We need the upper housing of a small servo: it hangs the unit in a plate and guides the output. Datum: centre of the servo's underside, z up, x towards the output; mm. It sits at z 12.4 on a spigot 18.7×7.1, 1.8 high. Below, barbs at x ±9.35, 2.4 wide, 0.45 proud, with catches at z 8.8, pull with up to 32 N; the recesses round them are 5.4 wide and reach z 6.85. Plate: cut-out 20.2×8.6, 2 mm screws 23.7 apart. At x 1.4 and 5.6, gears up to 6.8 across reach up to z 16.0. Above them turn a 3.1 pinion (x 1.4) and a 6.4 output wheel (x 5.6), to z 18.7. The output's 3.9 neck bears 30 N; its spline starts at z 19.65. Its lugs, radius 2.6 to 3.2, edges ±80° from +x, must stop after 70° at 59 mN·m. A 0.8 pin, x 1.4, top z 19.5, needs support for 15 N. 200,000 yearly.

The gears and the spigot need about 7.0 mm inside. Side walls of 0.6 mm make the outside 8.2 mm wide. Moulded PA6 fills them and lets the latches flex.

A keyhole-shaped tower covers only the output wheel and pinion; the rest of the roof stays at z 17. The neck runs in a 3.94 mm bore with 0.7 mm of bearing length: 30 / (3.9 x 0.7) = 11 MPa. The collar under it, at z 18.8, leaves the gears 0.1 mm of end play.

The pin's seat ends at z 19.55, which would leave 0.05 mm of tower roof. An oval boss brings that to 0.5 mm.

A rib spanning ±10° about +x meets the lugs after 70°. The ears are 1.0 mm thick and blended into the end walls. Under each ear the end wall runs on as a loop. Its two legs, together 2.5 x 0.54 mm at the catch, carry 32 N at about 24 MPa.

The model, in CadQuery:

```python
"""Top case."""

import math
import cadquery as cq

LENGTH = 19.8
WIDTH = 8.2
EAR_Z = 12.4
ROOF_Z = 17.0
TOWER_Z = 19.6
TOP_CORNER = 0.8
END_ROUND = 0.9
EDGE = 0.2
EAR_SPAN, EAR_THICK, EAR_ARC, EAR_CORNER = 27.2, 1.0, 6.0, 0.6
EAR_HOLE, EAR_PITCH = 2.0, 23.7  # for the 2 mm mounting screws
OUTPUT_X = 5.6
TOWER_R = LENGTH / 2 - OUTPUT_X - 0.02  # all but touches the end wall
LOBE_R, LOBE_BLEND, LOBE_FOOT, EAR_FOOT = 2.4, 1.0, 0.4, 0.25
BOSS_X, BOSS_LENGTH, BOSS_WIDTH, BOSS_HIGH, BOSS_FOOT = 0.7, 2.5, 1.6, 0.45, 0.15
DIMPLE_X, DIMPLE_D, DIMPLE_DEEP, DIMPLE_LIP = 0.3, 0.9, 0.3, 0.1
PANEL_X, PANEL_LENGTH, PANEL_WIDTH, PANEL_DEEP, PANEL_RAMP = -5.85, 4.7, 7.4, 0.15, 0.5
DRAFT = 0.5
WALL = 0.6
PLAY, NECK_PLAY = 0.02, 0.04  # on the diameter, in the bores that set the gears' centres: ground core pins, corrected after first shots, hold +0.01/0
SEAT_PLAY, CLEAR = 0.1, 0.15  # in glued seats and slots, and between pieces that pass each other
LEAD_IN = 0.15
BORE_LEAD_IN = 0.1
SPIGOT_HIGH = 1.8
SEAT_CORNER = 0.5
SNAP_RAMP, SNAP_LAND, SNAP_FLOAT = 30, 0.15, 0.02  # all catches are square; a blade frees them
LATCH_WIDTH, LATCH_Z, LATCH_BAR = 5.2, 8.8, 1.8  # the top case's two loops: width, height of their catch, and the bar under it
BARB_WIDTH, BARB_HIGH = 2.4, 0.45  # on the middle case's end walls
DECK_Z = 11.6
CEILING_Z = 16.25
TOWER_ROOM_R = 3.45
LOBE_ROOM_R = 1.75
MESHES = [
    (9, 44, 0.15, 20, 0.4, 0.9, 1.0),
    (12, 44, 0.15, 20, 0.25, 1.05, 0.9),
    (10, 32, 0.2, 20, 0.6, 0.8, 1.2),
    (8, 20, 0.3, 22.5, 0.25, 0.95, 0.95),
]
FACES = [0.6, 1.25, 1.9, 2.45]  # of the four wheels
WHEEL_GAP, END_PLAY = 0.25, 0.1  # between the wheels, and how far each stack can rise
CENTRES = [module * (pinion + wheel) / 2 for pinion, wheel, module, *_ in MESHES]
WHEEL_Z = [DECK_Z + CLEAR + sum(FACES[:k]) + k * WHEEL_GAP for k in range(4)]
GEAR_TOP_Z = WHEEL_Z[3] + FACES[3]
PIN_X = OUTPUT_X - CENTRES[3]
PIN_D = 0.8
PIN_BOSS_D = 2.0
PIN_TOP_Z = 19.5  # the pin is pressed to this height, and its hole in the deck takes up the scatter of its length
SPLINE_D = 3.9
STOP_ANGLE = 70
LUG_ANGLE = 100
HUB_R = 2.6


def level(z, x=0):
    return cq.Workplane("XY", origin=(x, 0, z))


def polar(radius, angle):
    return radius * math.cos(angle), radius * math.sin(angle)


def edges_at(part, z):
    """The edges that lie level at that height."""
    return part.edges().filter(lambda e: all(abs(e.positionAt(t).z - z) < 1e-3 for t in (0, 0.5, 1)))


def rims(part, z, radius):
    """The round edges of that radius at that height."""
    return edges_at(part, z).filter(lambda e: e.geomType() == "CIRCLE" and abs(e.radius() - radius) < 1e-3)


def rounded(length, width, radius):
    return cq.Sketch().rect(length, width).vertices().fillet(radius)


def seat_outline():
    """The mouth of the top case."""
    return rounded(LENGTH - 2 * WALL, WIDTH - 2 * WALL, SEAT_CORNER)


def keyhole(z, output_r, lobe_r):
    """A lobe over the output blended into one over the gear pin."""
    to_output, to_pin = output_r + LOBE_BLEND, lobe_r + LOBE_BLEND
    along = (CENTRES[3] ** 2 + to_pin ** 2 - to_output ** 2) / (2 * CENTRES[3])
    aside = math.sqrt(to_pin ** 2 - along ** 2)
    output_x = OUTPUT_X + (along - CENTRES[3]) * output_r / to_output
    output_y = aside * output_r / to_output
    lobe_x = PIN_X + along * lobe_r / to_pin
    lobe_y = aside * lobe_r / to_pin
    return (
        level(z)
        .moveTo(output_x, -output_y)
        .threePointArc((OUTPUT_X + output_r, 0), (output_x, output_y))
        .tangentArcPoint((lobe_x, lobe_y), relative=False)
        .threePointArc((PIN_X - lobe_r, 0), (lobe_x, -lobe_y))
        .tangentArcPoint((output_x, -output_y), relative=False)
        .close()
    )


def sector(z, inner, outer, half_angle):
    """Part of a ring round the output, symmetric about +x."""
    half = math.radians(half_angle)
    return (
        level(z, OUTPUT_X)
        .moveTo(*polar(inner, -half))
        .lineTo(*polar(outer, -half))
        .threePointArc((outer, 0), polar(outer, half))
        .lineTo(*polar(inner, half))
        .threePointArc((inner, 0), polar(inner, -half))
        .close()
    )


def latch_window(deep):
    """The opening for a barb, from the inner face of the top case's loop outward."""
    high = SNAP_FLOAT + SNAP_LAND + BARB_HIGH / math.tan(math.radians(SNAP_RAMP)) + CLEAR
    return level(LATCH_Z - SNAP_FLOAT, LENGTH / 2 - WALL).box(
        deep, BARB_WIDTH + 2 * SEAT_PLAY, high, centered=(False, True, False)
    )


def latch_loop():
    """An end wall of the top case runs on under the ear, flush with the middle case, and snaps over its barb."""
    middle = (LENGTH - WALL) / 2
    return (
        cq.Workplane("YX", origin=(middle, 0, EAR_Z))
        .rect(LATCH_WIDTH, WALL)
        .extrude(EAR_Z - LATCH_Z + LATCH_BAR, taper=DRAFT)
        .faces("<Z").edges().chamfer(LEAD_IN)
        .union(level(EAR_Z, middle).rect(WALL, LATCH_WIDTH).extrude(LEAD_IN))
        .cut(latch_window(WALL))
    )


def foot_blend(at, radius):
    """The section of a blend between a floor and a wall that rises from it at `at`, on the -x side."""
    x, z = at
    dx, dz = polar(radius, -math.pi / 4)
    return (
        cq.Workplane("XZ")
        .moveTo(x - radius, z)
        .threePointArc((x - radius + dx, z + radius + dz), (x, z + radius))
        .lineTo(x + SEAT_PLAY, z + radius)
        .lineTo(x + SEAT_PLAY, z)
        .close()
    )


def gear_cover():
    return (
        level(EAR_Z)
        .placeSketch(rounded(LENGTH, WIDTH, TOP_CORNER))
        .extrude(ROOF_Z - EAR_Z, taper=DRAFT)
        .faces(">Z").edges().fillet(EDGE)
    )


def ear_plate():
    ears = (
        cq.Sketch()
        .rect(2 * EAR_SPAN, WIDTH)
        .slot(EAR_SPAN - 2 * EAR_ARC, 2 * EAR_ARC, mode="i")
        .vertices()
        .fillet(EAR_CORNER)
    )
    return (
        level(EAR_Z)
        .placeSketch(ears)
        .extrude(EAR_THICK, taper=DRAFT)
        .faces(">Z").edges().fillet(EDGE)
    )


tower_ceiling = TOWER_Z - WALL
thrust_z, seat_z = GEAR_TOP_Z + END_PLAY, PIN_TOP_Z + SEAT_PLAY / 2
bore_r, seat_r = (SPLINE_D + NECK_PLAY) / 2, (PIN_D + PLAY / 2) / 2
lean = math.tan(math.radians(DRAFT))
stop_half = 180 - LUG_ANGLE - STOP_ANGLE

# Tower, cut flush with both side walls
flush_top = WIDTH / 2 - (TOWER_Z - EAR_Z) * lean
flush = (
    cq.Workplane("YZ")
    .polyline([(-WIDTH / 2, EAR_Z), (WIDTH / 2, EAR_Z), (flush_top, TOWER_Z), (-flush_top, TOWER_Z)])
    .close()
    .extrude(LENGTH, both=True)
    .edges("|X and >Z").fillet(EDGE)
)
case = (
    keyhole(EAR_Z, TOWER_R, LOBE_R)
    .extrude(TOWER_Z - EAR_Z, taper=DRAFT)
    .faces(">Z").edges().fillet(EDGE)
    .intersect(flush)
)

# Gear cover, rounded at its far end, with a shallow panel
round_x, round_z = END_ROUND - LENGTH / 2, ROOF_Z - END_ROUND
dx, dz = polar(END_ROUND, 3 * math.pi / 4)
end_round = (
    cq.Workplane("XZ")
    .moveTo(round_x, ROOF_Z)
    .threePointArc((round_x + dx, round_z + dz), (round_x - END_ROUND, round_z))
    .lineTo(round_x - 2 * END_ROUND, round_z)
    .lineTo(round_x - 2 * END_ROUND, round_z + 2 * END_ROUND)
    .lineTo(round_x, round_z + 2 * END_ROUND)
    .close()
    .extrude(WIDTH, both=True)
)
panel_floor = rounded(PANEL_LENGTH - PANEL_RAMP - PANEL_DEEP, PANEL_WIDTH - 2 * PANEL_DEEP, EDGE)
panel = (
    level(ROOF_Z, PANEL_X)
    .placeSketch(
        rounded(PANEL_LENGTH, PANEL_WIDTH, EDGE),
        panel_floor.moved(cq.Location(cq.Vector((PANEL_RAMP - PANEL_DEEP) / 2, 0, -PANEL_DEEP))),
    )
    .loft()
)
case = case.union(gear_cover()).cut(end_round).cut(panel)

# Blend round the foot of the small lobe
lobe_foot = foot_blend((PIN_X - LOBE_R + (ROOF_Z + 2 * LOBE_FOOT - EAR_Z) * lean, ROOF_Z), LOBE_FOOT)
case = case.union(lobe_foot.revolve(360, (PIN_X, 0, 0), (PIN_X, 1, 0)))

# Oval boss, blended into the tower, and its dimple
boss_foot = cq.selectors.BoxSelector(
    (BOSS_X - BOSS_LENGTH / 2 - DIMPLE_LIP, -BOSS_WIDTH * 0.6, TOWER_Z - 0.01),
    (BOSS_X + BOSS_LENGTH / 2 + DIMPLE_LIP, BOSS_WIDTH * 0.6, TOWER_Z + 0.01),
    boundingbox=True,
)
dimple = cq.Solid.makeCone(
    DIMPLE_D / 2 - DIMPLE_DEEP / 3,
    DIMPLE_D / 2,
    DIMPLE_DEEP,
    cq.Vector(DIMPLE_X, 0, TOWER_Z + BOSS_HIGH - DIMPLE_DEEP),
)
case = (
    case.union(level(TOWER_Z, BOSS_X).slot2D(BOSS_LENGTH, BOSS_WIDTH).extrude(BOSS_HIGH))
    .faces(">Z").edges().fillet(EDGE)
    .edges(boss_foot).fillet(BOSS_FOOT)
    .cut(cq.Workplane(obj=dimple))
)
case = rims(case, TOWER_Z + BOSS_HIGH, DIMPLE_D / 2).fillet(DIMPLE_LIP)

# Ears, blended into the end walls
ear_foot = foot_blend(
    ((EAR_THICK + 2 * EAR_FOOT) * lean - LENGTH / 2, EAR_Z + EAR_THICK), EAR_FOOT
).extrude(WIDTH / 2 - TOP_CORNER, both=True)
case = (
    case.union(ear_plate())
    .union(ear_foot)
    .union(ear_foot.mirror("YZ"))
    .cut(level(EAR_Z).rarray(EAR_PITCH, 1, 2, 1).circle(EAR_HOLE / 2).extrude(EAR_THICK))
)

# Straight seat for the deck's spigot, and the room for the gears
mouth = cq.selectors.BoxSelector(
    (-(LENGTH - WALL) / 2, -(WIDTH - WALL) / 2, EAR_Z - 0.01),
    ((LENGTH - WALL) / 2, (WIDTH - WALL) / 2, EAR_Z + 0.01),
    boundingbox=True,
)
case = (
    case.cut(level(EAR_Z).placeSketch(seat_outline()).extrude(SPIGOT_HIGH))
    .edges(mouth).chamfer(LEAD_IN)
    .cut(
        level(EAR_Z + SPIGOT_HIGH)
        .placeSketch(seat_outline())
        .extrude(CEILING_Z - EAR_Z - SPIGOT_HIGH, taper=DRAFT)
    )
)
case = edges_at(case, CEILING_Z).fillet(EDGE)
case = case.cut(
    keyhole(CEILING_Z - WALL, TOWER_ROOM_R, LOBE_ROOM_R).extrude(tower_ceiling + WALL - CEILING_Z)
)
case = edges_at(case, tower_ceiling).fillet(EDGE)

# A latch under each ear
case = case.union(latch_loop()).union(latch_loop().mirror("YZ"))

# Stop for the output gear's lugs
case = case.union(
    sector(CEILING_Z, HUB_R + CLEAR, TOWER_ROOM_R + WALL / 2, stop_half).extrude(tower_ceiling - CEILING_Z)
)

# Thrust collar, tied to the stop
collar_high = tower_ceiling - thrust_z
collar = (
    level(thrust_z, OUTPUT_X)
    .circle(bore_r + WALL)
    .extrude(collar_high)
    .union(sector(thrust_z, bore_r, TOWER_ROOM_R, stop_half).extrude(collar_high))
)
# Seat of the gear pin, tied to the collar
tie = CENTRES[3] - bore_r
collar = collar.union(level(thrust_z, PIN_X).circle(PIN_BOSS_D / 2).extrude(collar_high)).union(
    level(thrust_z, PIN_X + tie / 2).rect(tie, PIN_BOSS_D / 2).extrude(collar_high)
)
case = case.union(collar).cut(level(thrust_z, PIN_X).circle(seat_r).extrude(seat_z - thrust_z))
case = rims(case, thrust_z, seat_r).chamfer(BORE_LEAD_IN / 2)
case = rims(case, seat_z, seat_r).chamfer(BORE_LEAD_IN)

# Plain bearing of the output
case = case.cut(level(thrust_z, OUTPUT_X).circle(bore_r).extrude(TOWER_Z - thrust_z))
case = rims(case, thrust_z, bore_r).chamfer(BORE_LEAD_IN)

result = case
```
